- House a motor's speed controller on top of a drone's arm, in the rotor's wash. 600 a year.
- Datum: the arm's axis; distances run inboard from the rotor's axis.
- Arm: 40 mm tube, with a cable hole in its top 136 mm inboard.
- Controller: 74 x 32 x 17 mm, centred 113 mm inboard, with plugs 8 mm deep below. Its top has cooling fins 7 mm high over a length of 54 mm, which need moving air. Two M3 threads in the top are 64 mm apart.
- A strap under the tube offers two tapping screws, 163 mm inboard and 28 mm to each side.
- At the other end is the motor's round table, 48 mm in radius, with its underside 19.5 mm up. Three motor leads leave that way.
- Under the table, from 45 mm inboard, the motor's mount clasps the tube. It is 44.8 mm wide, and a cross bolt's head and nut stand out of its sides 30 mm inboard.
- A motor cover is screwed on from both sides: two 2.9 mm screws each, 66 mm inboard, 26.5 and 34.5 mm up, its inner faces 29.8 mm from the middle.
- Stowed blades pass about 75 mm up.

Heat decides the roof: the controller hangs under it by two screws, and its fins fill a notch 7 mm deep that is open to the wash above and at both sides. The rest of the case stays covered, but for an open slot of 2.6 mm along each side of it; rain that gets in there drains out beside the tube.

The shell is PA6-GF30, moulded because 600 a year share one tool. It is 114 mm long, 48 mm wide, 46.5 mm high and 1.6 mm thick, with sides that grow to 2.2 mm and lean in for release. Its ends are cut out to sit on the tube.

One strap is enough. At the inner end, two bosses take its screws; at the outer end, two tongues tuck under the motor's table with 0.2 mm of play. An opening between them, 18 mm wide at the tube and 17 mm at its top, lets the motor leads out.

Four bosses reach sideways to the motor cover. They lie across the mould's opening direction, so a slide on each side forms them together with their screw holes.

The part in CadQuery (millimetres):

```python
"""Controller housing. x runs outward along the arm from the housing's inner end, 168 mm inboard of the rotor's axis; z runs up from the arm's axis.
Sizes whose names end in _R count from the drone's middle."""

from math import radians, tan
import cadquery as cq

ROTOR_R = 1000
CLEAR = {3: 3.4, 4: 4.5, 5: 5.5, 6: 6.6}
PILOT = 2.3
SHUT_OFF = 5
TUBE_D = 40
HOUSING_R, HOUSING_TOP, HOUSING_W, HOUSING_WALL, BOSS_TOP = (832, 946), 47, 48, 1.6, 12
TONGUE_Y, TONGUE_TOP, TONGUE_R, TONGUE_DRAFT = (22.6, 24.4), 19.3, 965, 0.2  # they tuck under the motor's table
HOUSING_BELT = 19
HOUSING_CORNER = 1
SHROUD_Z = (22.5, 67)
SHROUD_WALL = 1.5
SHROUD_DRAFT = 1
NECK_HALF = 31.5
SEAM_X, SEAM_Z, SEAM_BOSS_D, SEAM_DEPTH = -66, (26.5, 34.5), 6, 11
ESC_R = 887
ESC_SCREW = 32
FIN_ROW = 54
FIN_H = 7
STRAP_W = 10
STRAP_SCREW = 28
STRAP_GAP = 0.5


def rod(a, b, d, d_end):
    """A cone from a to b."""
    run = cq.Vector(*b) - cq.Vector(*a)
    return cq.Workplane(obj=cq.Solid.makeCone(d / 2, d_end / 2, run.Length, cq.Vector(*a), run))


def both(points):
    """An outline that is symmetric about its second axis, from its right half."""
    return points + [(-u, v) for u, v in reversed(points)]


length = HOUSING_R[1] - HOUSING_R[0]
SEAM_BOSS_X = ROTOR_R + SEAM_X - HOUSING_R[0]


def neck_y(z):
    """How far from the middle the motor cover's inner face lies at the height z."""
    return NECK_HALF - SHROUD_WALL - (z - SHROUD_Z[0]) * tan(radians(SHROUD_DRAFT))


def housing_body():
    """From its inner end, with its rim just over the tube's axis."""
    half, top, middle = HOUSING_W / 2, HOUSING_TOP, ESC_R - HOUSING_R[0]
    section = both([(half, STRAP_GAP), (half - 0.4, HOUSING_BELT), (half - 1.2, HOUSING_BELT + 1), (half - 1.4, 30), (half - 5, top)])
    solid = cq.Workplane("YZ").polyline(section).close().extrude(length).edges("|X").edges(">Z").fillet(4)
    solid = solid.intersect(housing_side())
    notch = both([(FIN_ROW / 2, top - FIN_H), (FIN_ROW / 2 + FIN_H * tan(radians(SHUT_OFF)), top)])
    solid = solid.cut(cq.Workplane("XZ", origin=(middle, 0, 0)).polyline(notch).close().extrude(half, both=True))
    for way in (-1, 1):
        solid = solid.union(rod((STRAP_W / 2, way * STRAP_SCREW, STRAP_GAP), (STRAP_W / 2, way * STRAP_SCREW, BOSS_TOP), 6.4, 6))
        rib = (
            cq.Workplane("XY", origin=(STRAP_W / 2, way * (half + 0.5), STRAP_GAP))
            .rect(2, 3)
            .workplane(offset=BOSS_TOP - STRAP_GAP)
            .rect(1.6, 3)
            .loft()
        )
        solid = solid.union(rib)
        (near, far), tip = TONGUE_Y, TONGUE_R - HOUSING_R[0]
        foot, head = [
            [(u, way * v) for u, v in ((length - 6, near + less), (tip - less, near + less), (tip - less, far - less), (length - 6, far - less))]
            for less in (0, TONGUE_DRAFT)
        ]
        tongue = (
            cq.Workplane("XY", origin=(0, 0, STRAP_GAP))
            .polyline(foot)
            .close()
            .workplane(offset=TONGUE_TOP - STRAP_GAP, origin=(0, 0, STRAP_GAP))
            .polyline(head)
            .close()
            .loft()
        )
        solid = solid.union(tongue)
        for z in SEAM_Z:
            solid = solid.union(
                rod((SEAM_BOSS_X, way * (half - 3.5), z), (SEAM_BOSS_X, way * (neck_y(z) - 0.05), z), SEAM_BOSS_D + 0.3, SEAM_BOSS_D)
            )
    return solid


def housing_side(inset=0):
    top = HOUSING_TOP - inset
    points = [(inset, STRAP_GAP), (length - inset, STRAP_GAP), (length - inset - 2, 33 - inset / 2), (length - 20 - inset / 3, top), (16 + inset / 3, top), (inset + 2, 34 - inset / 2)]
    return (
        cq.Workplane("XZ")
        .polyline(points)
        .close()
        .extrude(30, both=True)
        .edges("|Y")
        .filter(lambda edge: edge.Center().z > 2 * STRAP_GAP)
        .fillet(5 - inset)
    )


def housing_hollow():
    half, top = HOUSING_W / 2 - HOUSING_WALL, HOUSING_TOP - HOUSING_WALL
    section = both([(half, STRAP_GAP), (half - 1.5, 27), (half - 5.1, top + 2)])
    return (
        housing_side(HOUSING_WALL)
        .intersect(cq.Workplane("YZ").polyline(section).close().extrude(length))
        .edges("not |Y")
        .filter(lambda edge: edge.Center().z > 2 * STRAP_GAP)
        .fillet(HOUSING_CORNER)
    )


def seam_pins():
    """The cores of the holes in the bosses that the motor cover is screwed to."""
    return [
        rod((SEAM_BOSS_X, way * (neck_y(z) + 1), z), (SEAM_BOSS_X, way * (neck_y(z) - SEAM_DEPTH), z), PILOT + 0.2, PILOT - 0.06)
        for way in (-1, 1)
        for z in SEAM_Z
    ]


housing = housing_body().cut(housing_hollow())
for pin in seam_pins():
    housing = housing.cut(pin)
housing = housing.cut(cq.Workplane("YZ").circle(TUBE_D / 2).extrude(length))
for side in (-1, 1):
    housing = housing.cut(
        rod((STRAP_W / 2, side * STRAP_SCREW, 0), (STRAP_W / 2, side * STRAP_SCREW, BOSS_TOP), PILOT + 0.2, PILOT - 0.05)
    )
housing = housing.cut(
    cq.Workplane("YZ", origin=(length - 5, 0, 0))
    .polyline(both([(9.5, 10), (8.5, 31)]))
    .close()
    .extrude(5)
    .edges("|X")
    .edges(">Z")
    .fillet(3)
)
housing = housing.cut(
    cq.Workplane("XY", origin=(ESC_R - HOUSING_R[0], 0, HOUSING_TOP - HOUSING_WALL))
    .pushPoints([(-ESC_SCREW, 0), (ESC_SCREW, 0)])
    .circle(CLEAR[3] / 2)
    .extrude(HOUSING_WALL)
)

result = housing
```
